The output shaft of a shutter drive, 5.96 mm in diameter, leaves its case through a 9 mm hole in 0.8 mm steel sheet. This part carries the shaft there and also centres the whole unit in a 10 mm pilot hole of the host's plate, whose face lies 0.6 mm in front of the sheet. Measured from the sheet's outer face, a turning washer passes 3.5 mm in front; on the inside, a 12 mm shim on the shaft needs a thrust face 2.0 mm behind. The shaft turns at up to 60 rpm in short moves. It loads this bearing with 116 N at rest and with up to 190 N for a moment in a mid-stroke jam. No one will lubricate it. The yearly need is 30,000.

Slow turning, no upkeep and a plain round shape point to oil-filled sintered bronze, pressed and sized. The bore is 6 mm, which leaves 0.04 mm of play on the shaft.

The collar does two jobs. At 10 mm across it is the host's pilot, and at 3 mm high it reaches 2.4 mm into the plate while staying 0.5 mm short of the washer. It also lengthens the bore to 5 mm overall, 4.7 mm between the chamfers, so the jam's 190 N presses with 190/(6 x 4.7) = 6.7 MPa.

The shank is 9.03 mm, a light press in the sheet. A press fit in 0.8 mm of sheet is too short to trust, so the rim is staked into a bead 0.3 mm wide and 0.4 mm high behind it. The bead ends 1.2 mm from the datum, below the thrust face at 2.0 mm. Pressed chamfers end in a 0.15 mm flat.

The model, in build123d:

```python
"""Front bush."""

import math
from build123d import *

PRESS = 0.03
LEAD_IN = 0.3
SHEET = 0.8
FRONT_BUSH = dict(bore=6, shank=9, collar=10, collar_h=3, length=2)
BEAD, BEAD_H = 0.3, 0.4  # staked over the sheet
PUNCH_LAND = 0.15  # the flat in which a pressed chamfer ends


def turned(profile):
    """A closed (radius, height) profile, ready to revolve about z."""
    with BuildSketch(Plane.XZ) as section:
        with BuildLine():
            Polyline(*profile, close=True)
        make_face()
    return section.sketch


def collar_bush(bore, shank, collar, collar_h, length, staked=False):
    """An oil-filled bush: the collar lies under z = 0. Staking pushes the rim of the shank down into a bead on the sheet."""
    r = (shank + PRESS) / 2
    if staked:
        neck = math.sqrt(r ** 2 - ((r + BEAD) ** 2 - r ** 2) * BEAD_H / (length - SHEET - BEAD_H))
        end = [(r, SHEET), (r + BEAD, SHEET), (r + BEAD, SHEET + BEAD_H), (neck, SHEET + BEAD_H), (neck, length)]
    else:
        end = [(r, length - LEAD_IN / 2), (r - LEAD_IN / 2, length)]
    mouth = [(bore / 2, LEAD_IN / 2), (bore / 2 + PUNCH_LAND, LEAD_IN / 2), (bore / 2 + PUNCH_LAND + LEAD_IN / 2, 0)]
    with BuildPart() as bush:
        revolve(turned([*[(x, z - collar_h) for x, z in mouth], (collar / 2, -collar_h), (collar / 2, 0), (r, 0), *end, *[(x, length - z) for x, z in mouth[::-1]]]), Axis.Z)
    return bush.part


staked = True

result = collar_bush(**FRONT_BUSH, staked=staked)
```
